- Distributes four separate air lines beside a robot's tool. All four must be open to users on one side; lines 3 and 4 also feed the gripper from the opposite side.
- Datum: the tool's axis and the underside of a steel strap that carries the block.
- Strap: two M6 screws on its centre line, 184 and 212 mm from the axis.
- Supply hoses arrive from the axis. All ports are G1/8, for fittings 14 mm across.
- A sensor box, 64 × 44 mm, hangs under the block by two M4 screws, 232 and 254 mm from the axis. Its top is 104 mm below the strap.
- Air at 6 bar; the block turns with the tool.
- Its mass counts against the robot's 16 kg payload.
- 300 a year.

Straight drillings decide the layout. Four inlets in the face toward the axis lead into 6 mm passages. Each is crossed 48 mm in by a drilling from the side, so no plugs are needed. All four lines open on one side, and lines 3 and 4 on the other side too.

The ports are 21 mm apart, which keeps neighbouring fittings clear of each other. The block is milled from 6061-T6, 92 × 60 × 104 mm, and fills the height between strap and sensor box. The M6 threads end above the top passage, and the M4 threads lie beyond the ends of the passages, so neither breaks into air.

At 6 bar the walls are hardly stressed. The price of the solid shape is about 1.5 kg of payload, which I accept for a block with no joints to leak. The four edges along its 60 mm width are rounded to 4 mm.

The part in CadQuery (millimetres):

```python
"""Fitting block. Z is the tool's axis; the underside of the strap lies at z = 199, and the block below it."""

import math
import cadquery as cq

PITCH = {4: 0.7, 6: 1}  # ISO 261 coarse threads


class Holes:
    """Like holes in the face that looks along way and lies at level. Points are (y, z), (x, z) or (x, y)."""

    def __init__(self, way, level, points, d, depth, kind="drill", pitch=None, point=140):
        self.way = way
        self.level = level
        self.points = points
        self.d = d
        self.depth = depth
        self.kind = kind  # drill or tap
        self.pitch = pitch
        self.point = point


def tapped(way, level, points, screw, depth, pitch=None):
    return Holes(way, level, points, screw, depth, "tap", pitch or PITCH[screw])


ORIGIN = (0, 0)
ADAPTER_FACE = 199
FITTING_BLOCK = ((170, 262), (-30, 30), (95, ADAPTER_FACE))
BLOCK_TAPS = tapped("+Z", ADAPTER_FACE, [(184, 0), (212, 0)], 6, 12)
AIR_THREAD, AIR_PITCH = 9.73, 0.907  # ISO 228 G1/8
AIR_LEVELS, AIR_CROSSING = (110, 131, 152, 173), 218
BLOCK_INLETS = tapped("-X", FITTING_BLOCK[0][0], [(0, z) for z in AIR_LEVELS], AIR_THREAD, 9, pitch=AIR_PITCH)
BLOCK_SPARES = tapped("+Y", FITTING_BLOCK[1][1], [(AIR_CROSSING, z) for z in AIR_LEVELS], AIR_THREAD, 9, pitch=AIR_PITCH)
BLOCK_OUTLETS = tapped("-Y", FITTING_BLOCK[1][0], BLOCK_SPARES.points[2:], AIR_THREAD, 9, pitch=AIR_PITCH)
BLOCK_PASSAGES = [Holes(h.way, h.level, h.points, 6, depth) for h, depth in ((BLOCK_INLETS, 54), (BLOCK_SPARES, 35), (BLOCK_OUTLETS, 27))]
BLOCK_BOX_TAPS = tapped("-Z", FITTING_BLOCK[2][0], [(232, 0), (254, 0)], 4, 9)


def spot(way, level, point=ORIGIN):
    """The point of the face that looks along way, in space."""
    i = "XYZ".index(way[1])
    return (*point[:i], level, *point[i:])


def toward(way):
    return spot(way, 1 if way[0] == "+" else -1)


def face_plane(way, level, point=ORIGIN):
    return cq.Plane(spot(way, level, point), (0, 1, 0) if way[1] == "X" else (1, 0, 0), toward(way))


def block(x, y, z):
    return cq.Workplane(origin=(x[0], y[0], z[0])).box(x[1] - x[0], y[1] - y[0], z[1] - z[0], centered=False)


def drill_size(holes):
    """Diameter of the drill, and the depth that its full diameter reaches."""
    if holes.kind == "tap":
        return round(round((holes.d - holes.pitch) * 20) / 20, 2), holes.depth + 2 * holes.pitch
    return holes.d, holes.depth


def drill(body, *patterns):
    """Cuts hole patterns, with their drill points."""
    for holes in patterns:
        core, deep = drill_size(holes)
        profile = [(0, 0), (holes.d / 2, 0), (holes.d / 2, -holes.depth)]
        if deep > holes.depth:
            profile += [(core / 2, -holes.depth), (core / 2, -deep)]
        profile += [(0, -deep - core / 2 * math.tan(math.radians(90 - holes.point / 2)))]
        tool = cq.Workplane("XZ").polyline(profile).close().revolve(360, (0, 0), (0, 1)).val()
        for p in holes.points:
            body = body.cut(cq.Workplane(obj=tool.moved(cq.Location(face_plane(holes.way, holes.level, p)))))
    return body


manifold = block(*FITTING_BLOCK).edges("|Y").fillet(4)
manifold = drill(manifold, BLOCK_TAPS, BLOCK_INLETS, BLOCK_SPARES, BLOCK_OUTLETS, *BLOCK_PASSAGES, BLOCK_BOX_TAPS)

result = manifold
```
